- **Job:** holds the root of a soft air-driven gripper finger, joins it to a hub and brings it air. 1,000 a year.
- **Datum:** x runs back from the collar's mouth, z up from the gripping plane, y from the centre.
- **Finger root:** 39.7 × 23.7 mm, centred at z 17.25; corners 10.1 mm above, 5.1 mm below. It is 9.5 mm long, with a 0.4 mm bead at the mouth. Its 2.5 mm end lip must be squeezed to 2 mm.
- **Insert in the root:** two 8 mm bosses at y ±9.5, z 18, ending 8.5 mm past the lip's inner face; M4 threads 11 mm deep.
- **Screws:** M4 × 12, shoulder 6.2 mm, flange 9 mm over an O-ring, 1,875 N each, 6 mm socket.
- **Hub:** edge at x 20, seat at z 7. M4 rod along z at x 25.8, ending at z 20; its nut needs the last 5 mm and seals the hole's far end. Air comes round the rod; O-ring 6 × 1.
- **Load:** 11 N along z, 87 mm ahead of the mouth.
- **Environment:** food, pressure washing, neutral cleaners; 1.2 bar inside.

The collar sets the squeeze of several seals and carries little load, so I mill it from 6061-T6, which is light, and anodise it against washing.

The pocket is 9 mm deep and matches the root; a 0.4 mm chamfer leads the bead in. The boss seat lies 6.5 mm deeper, at x 15.5. Bosses of 8.5 mm then leave the lip 2 mm. Both floors are cut from the mouth side.

The end wall is 3 mm, so a 12 mm screw keeps 9 mm in the thread. Each screw shoulder bears on 14.3 mm² round a 4.5 mm hole: 1,875 / 14.3 = 131 MPa, safe for this alloy. The 1.5 mm end pad meets the hub's edge. Its screw bays open sideways, so water drains.

The lug runs from z 7 to 15, leaving 5 mm of rod for the nut. Its 5.6 mm port leaves 12.1 mm² round the rod, matched by a 4 mm air hole. A gland 0.8 mm deep squeezes the O-ring by 20%.

The part in build123d (millimetres):

```python
"""Collar."""

import math
from build123d import *

ROOT_W, ROOT_Z0, ROOT_Z1 = 40.5, 5, 29.5
ROOT_BACK_R, ROOT_GRIP_R = 10.5, 5.5
ROOT_MID = (ROOT_Z0 + ROOT_Z1) / 2
BEAD = 0.4
POCKET_INSET = BEAD  # measured inward from the root's outline over its bead
COLLAR_WALL, COLLAR_LENGTH, MOUTH_R = 2, 18.5, 1.5
COLLAR_Z0, COLLAR_Z1 = ROOT_Z0 - COLLAR_WALL, ROOT_Z1 + COLLAR_WALL
PAD_H, PAD_W = 1.5, 22.5
END = COLLAR_LENGTH + PAD_H
POCKET_DEPTH, END_WALL = 9, 3
PLENUM_INSET, CORNER_R = 4, 4.5  # an air room behind the pocket's floor takes the insert's bosses
SCREW_Y, SCREW_Z = 9.5, 18
SCREW_CLEAR = 4.5
BAY_W = 10.5  # each head stands in a bay of the pad, which is open to the side and drains
SCREW_SEAT = COLLAR_LENGTH
SCREWS = [(side * SCREW_Y, SCREW_Z) for side in (1, -1)]
BOSS_SEAT = COLLAR_LENGTH - END_WALL
LUG_W, LUG_Z0, LUG_Z1 = 9.5, 7, 15  # its hole clears M4 (ISO 273 medium), for a rod that ends at z 20
DRIVER_ROOM = 5.8  # for a 7 mm nut driver beside the pad; the lug's nose then stands 10.5 mm beyond the pad
ROD_X = END + DRIVER_ROOM
PORT_D, PORT_DEPTH = 5.6, 5.5
GLAND_D = 7.8
GLAND_DEPTH = 0.8
AIR_Z, AIR_D = 11.2, 4
POINT = math.tan(math.radians(20))  # rise of a 140 degree drill point


def across(x):
    return Plane.YZ.offset(x)


def root_outline(grow=0, least_r=0):
    """The root's section, grown or shrunk all round."""
    with BuildSketch() as outline:
        with Locations((0, ROOT_MID)):
            Rectangle(ROOT_W + 2 * grow, ROOT_Z1 - ROOT_Z0 + 2 * grow)
        fillet(outline.vertices().group_by(Axis.Y)[-1], max(ROOT_BACK_R + grow, least_r))
        fillet(outline.vertices().group_by(Axis.Y)[0], max(ROOT_GRIP_R + grow, least_r))
    return outline.sketch


with BuildPart() as collar:
    # Cup with a rounded mouth and a lead-in, which the root's bead fills
    extrude(across(0) * root_outline(COLLAR_WALL), COLLAR_LENGTH)
    extrude(across(0) * root_outline(-POCKET_INSET), POCKET_DEPTH, mode=Mode.SUBTRACT)
    fillet(collar.faces().sort_by(Axis.X)[0].outer_wire().edges(), MOUTH_R)
    chamfer(collar.faces().sort_by(Axis.X)[0].inner_wires()[0].edges(), BEAD)
    # Air room, whose floor is the seat of the insert's bosses
    extrude(across(POCKET_DEPTH) * root_outline(-PLENUM_INSET, CORNER_R), BOSS_SEAT - POCKET_DEPTH, mode=Mode.SUBTRACT)
    # Pad across the end, with a bay for each screw
    with BuildSketch(across(COLLAR_LENGTH)):
        with Locations((0, ROOT_MID)):
            Rectangle(PAD_W, COLLAR_Z1 - COLLAR_Z0)
        add(root_outline(COLLAR_WALL), mode=Mode.INTERSECT)
        for y, z in SCREWS:
            SlotCenterPoint((2 * y, z), (y, z), BAY_W, mode=Mode.SUBTRACT)
    extrude(amount=PAD_H)
    with Locations(across(SCREW_SEAT)), Locations(*SCREWS):
        Hole(SCREW_CLEAR / 2, END_WALL)
    # Lug for the tie rod
    with BuildSketch(Plane.XY.offset(LUG_Z0)), Locations((ROD_X, 0)):
        Circle(LUG_W / 2)
        Rectangle(DRIVER_ROOM, LUG_W, align=(Align.MAX, Align.CENTER))
    extrude(amount=LUG_Z1 - LUG_Z0)
    # Seal gland, air port and rod hole on one axis
    port_floor = PORT_DEPTH + (PORT_D - SCREW_CLEAR) / 2 * POINT
    with BuildSketch(Plane.XZ), Locations((ROD_X, LUG_Z0)):
        Polygon((0, 0), (GLAND_D / 2, 0), (GLAND_D / 2, GLAND_DEPTH), (PORT_D / 2, GLAND_DEPTH), (PORT_D / 2, PORT_DEPTH),
                (SCREW_CLEAR / 2, port_floor), (SCREW_CLEAR / 2, LUG_Z1 - LUG_Z0), (0, LUG_Z1 - LUG_Z0), align=None)
    revolve(axis=Axis((ROD_X, 0, 0), (0, 0, 1)), mode=Mode.SUBTRACT)
    # Air hole from the air room to the port
    with Locations(Plane((BOSS_SEAT, 0, AIR_Z), z_dir=(-1, 0, 0))):
        Hole(AIR_D / 2, ROD_X - BOSS_SEAT)

result = collar.part
```
